Two rear legs carry a 260 g bedside robot together with a foot in front. One design should serve left and right; we need 40,000 a year.

Take the centre of the leg's seat in the housing as datum. It lies 22.15 mm above the table. The leg runs down from there at 28.7 degrees from upright. The seat is a shallow recess shaped for a round bar of 18.9 mm, cut 31 degrees off square to the leg's axis. A flange-head screw with a coarse self-cutting thread, 3 × 20 mm, comes along that axis from inside; its flange bears 4.6 mm beyond the seat's face.

When someone slaps the robot, one leg may see 60 N straight up from the table. The leg must not scratch furniture, and must touch the table properly whatever its small errors of angle. The customer wants it to look like furniture. Bedroom air goes from dry to damp over the year.

A furniture look and a coarse self-cutting screw both suit hardwood, so the leg is a maple dowel, turned and varnished. At 18.4 mm it leaves 0.5 mm in the seat for the wood to swell. Across the grain maple grows up to 0.35% for each 1% of moisture, so a leg turned at 8% and brought to 13% by damp air grows 0.32 mm and still has 0.18 mm to spare. A dowel of 18.7 mm would grow 0.33 mm and be 0.13 mm too big for the seat.

The free end is a ball of the dowel's own radius, 9.2 mm, which meets the table alike at any small error of angle. Its centre then lies (22.15 − 9.2) / cos 28.7° = 14.8 mm from the seat. The other end is mitred at 31 degrees. The oval face keeps the leg from turning, and because it is symmetrical, one leg fits both sides.

The 2.1 mm pilot hole runs 16.4 mm deep and ends 1 mm beyond the screw's tip. The screw holds in 15.4 mm of wood. A load of 60 N acts 7.1 mm beside the seat's centre: 426 N·mm, or about 46 N of pull on the screw, only 0.4 MPa over the 11.8 mm of full thread. Shank, pilot and ball are turned, and the mitre is milled in slanted jaws.

The part in build123d (millimetres):

```python
"""Leg. A dowel with a ball end.

The origin is the ball's centre; z runs up the leg's axis and meets the centre of the housing's seat at LEG_L.
"""

from build123d import *

LEG_D = 18.4  # the wood has room to swell in the seat of 18.9
LEG_L = 14.8
LEG_MITRE = 31
LEG_SCREW_L = 20
LEG_SCREW_AT = 19.4
LEG_PILOT_D = 2.1
UP = (Align.CENTER, Align.CENTER, Align.MIN)
MITRE = Pos(0, 0, LEG_L) * Rot(0, -LEG_MITRE, 0)

r, end, floor = LEG_D / 2, LEG_L + LEG_D / 2, LEG_SCREW_AT - LEG_SCREW_L - 1
with BuildPart() as leg:
    with BuildSketch(Plane.XZ):
        with BuildLine():
            CenterArc((0, 0), r, -90, 90)
            Polyline((r, 0), (r, end), (0, end), (0, -r))
        make_face()
    revolve(axis=Axis.Z)
    split(bisect_by=Plane(MITRE), keep=Keep.BOTTOM)
    with Locations((0, 0, floor)):
        Cylinder(LEG_PILOT_D / 2, end, align=UP, mode=Mode.SUBTRACT)

result = leg.part
```
